A brake arm on a strap dispenser must be held down by a spring round its pivot; 600 a year. The pivot is a fixed 19.05 mm bar standing out from a post. A 4 mm pin crosses it level, 9 mm ahead of the post's face, and stands out 6 mm on the side away from the arm. The arm's rear cheek is 3 mm thick, its rear face 40 mm ahead of the post. Its upper edge lies 18.5 mm above the pivot's centre, measured square to the arm. The arm rests 12 degrees below level and lifts by 33 degrees. At rest the spring should give 0.7 to 1 N m, and at full lift 1.5 N m at most. It must not walk off along the bar as the arm works, and it can get wet.

A torsion spring fits the 40 mm between post and cheek. It is 2.5 mm spring steel wire, zinc plated, with about 6.4 turns at a mean diameter of 24.5 mm when hooked on with the arm at rest. That is a ratio of about 10, easy to coil.

The rate is 206,000 x 2.5⁴ / (64 x 24.5 x 6.4), about 0.8 N m per radian. Hooked on with 60 degrees of wind, it gives about 0.8 N m at rest and 1.3 N m at full lift, where the wire sees some 850 MPa. Lifting winds the coil tighter, but its 22 mm inside shrinks by less than half a millimetre, so it stays free of the bar.

The program draws the spring free, as it is coiled. Coiled to its hooked-on shape it would give no torque at rest, 0.7 N m short of the least allowed. So the hook's leg is turned back 60 degrees against the winding, which gives the free coil 6.2 turns at a mean diameter of 25.2 mm.

Both ends are closed against sliding. The tail curls 180 degrees round the pin and runs on 5 mm. The other leg rises behind the cheek, crosses its upper edge and turns down in front with a 5 mm lip. End bends have a 5 mm centreline radius, twice the wire.

CAD program (FreeCAD, mm):

```python
"""Guide spring, drawn free, as coiled; hooking it on the resting arm winds it up by 60 degrees.

The origin lies on the pivot's axis, 14 mm ahead of the post's face. z runs along the bar, away from the post;
x points away from the arm, 8 degrees below level.
"""

import FreeCAD as App
import Part
from FreeCAD import Vector
from math import acos, asin, atan2, cos, degrees, hypot, radians, sin, sqrt

REEL_Z = 472
DISC_D = 622
ROLL_PIN_D = 4
PIVOT_Z = 819
ARM_W = 37
ARM_L = 63
GROOVE_D = 57
REACH, MESH = PIVOT_Z - REEL_Z, (DISC_D + GROOVE_D) / 2 - 0.3  # the rim of the reel's disc sinks 0.3 mm into the arm's rubber brake roller
ARM_DROP = degrees(asin((REACH**2 + ARM_L**2 - MESH**2) / (2 * REACH * ARM_L)))  # the arm's angle below level, with its roller on that rim
WIRE = 2.5
SPRING_R = 12.25  # as hooked on, with the arm at rest
SPRING_PITCH = 2.8
WIRE_BEND = 5
TANG = 5
HOOK_AT = 26
HOOK_R = hypot(HOOK_AT, (ARM_W + WIRE) / 2)
HOOK_ANGLE = degrees(atan2((ARM_W + WIRE) / 2, HOOK_AT)) - ARM_DROP
SPRING_LEG = sqrt(HOOK_R**2 - SPRING_R**2) - WIRE_BEND
SPRING_FROM = 90 + degrees(acos((ROLL_PIN_D + WIRE) / 2 / hypot(SPRING_R, WIRE_BEND)) + atan2(WIRE_BEND, SPRING_R))
SPRING_SWEEP = 7 * 360 + HOOK_ANGLE - degrees(acos(SPRING_R / HOOK_R)) - SPRING_FROM  # as hooked on
PRELOAD = 60  # the wind that holds the resting arm down
FREE_SWEEP = SPRING_SWEEP - PRELOAD
FREE_R = SPRING_R * SPRING_SWEEP / FREE_SWEEP  # the same length of wire in fewer turns
HOOK_L = 8
HOOK_LIP = 5
Y = Vector(0, 1, 0)
Z = Vector(0, 0, 1)


def spring_path():
    coil = Part.makeHelix(SPRING_PITCH, SPRING_PITCH * FREE_SWEEP / 360, FREE_R).Edges[0]
    start = Vector(FREE_R, 0, 0)
    low = start - Z * (2 * WIRE_BEND)
    tang = Part.makeLine(low + Y * TANG, low)
    curl = Part.Arc(low, start - (Y + Z) * WIRE_BEND, start).toShape()

    angle = radians(FREE_SWEEP + 90)
    along = Vector(cos(angle), sin(angle), 0)
    end = coil.valueAt(coil.LastParameter)
    tip = end + along * SPRING_LEG
    edges = [tang, curl, coil, Part.makeLine(end, tip)]
    for way, out, length in ((along, Z, HOOK_L), (Z, along * -1, HOOK_LIP)):
        middle = tip + way * (WIRE_BEND * sqrt(0.5)) + out * (WIRE_BEND * (1 - sqrt(0.5)))
        bent = tip + (way + out) * WIRE_BEND
        edges.append(Part.Arc(tip, middle, bent).toShape())
        tip = bent + out * length
        edges.append(Part.makeLine(bent, tip))
    return Part.Wire(edges)


path = spring_path()
profile = Part.Wire(Part.makeCircle(WIRE / 2, Vector(FREE_R, TANG, -2 * WIRE_BEND), Vector(0, -1, 0)))
result = path.makePipeShell([profile], True, False)
Part.show(result)
```
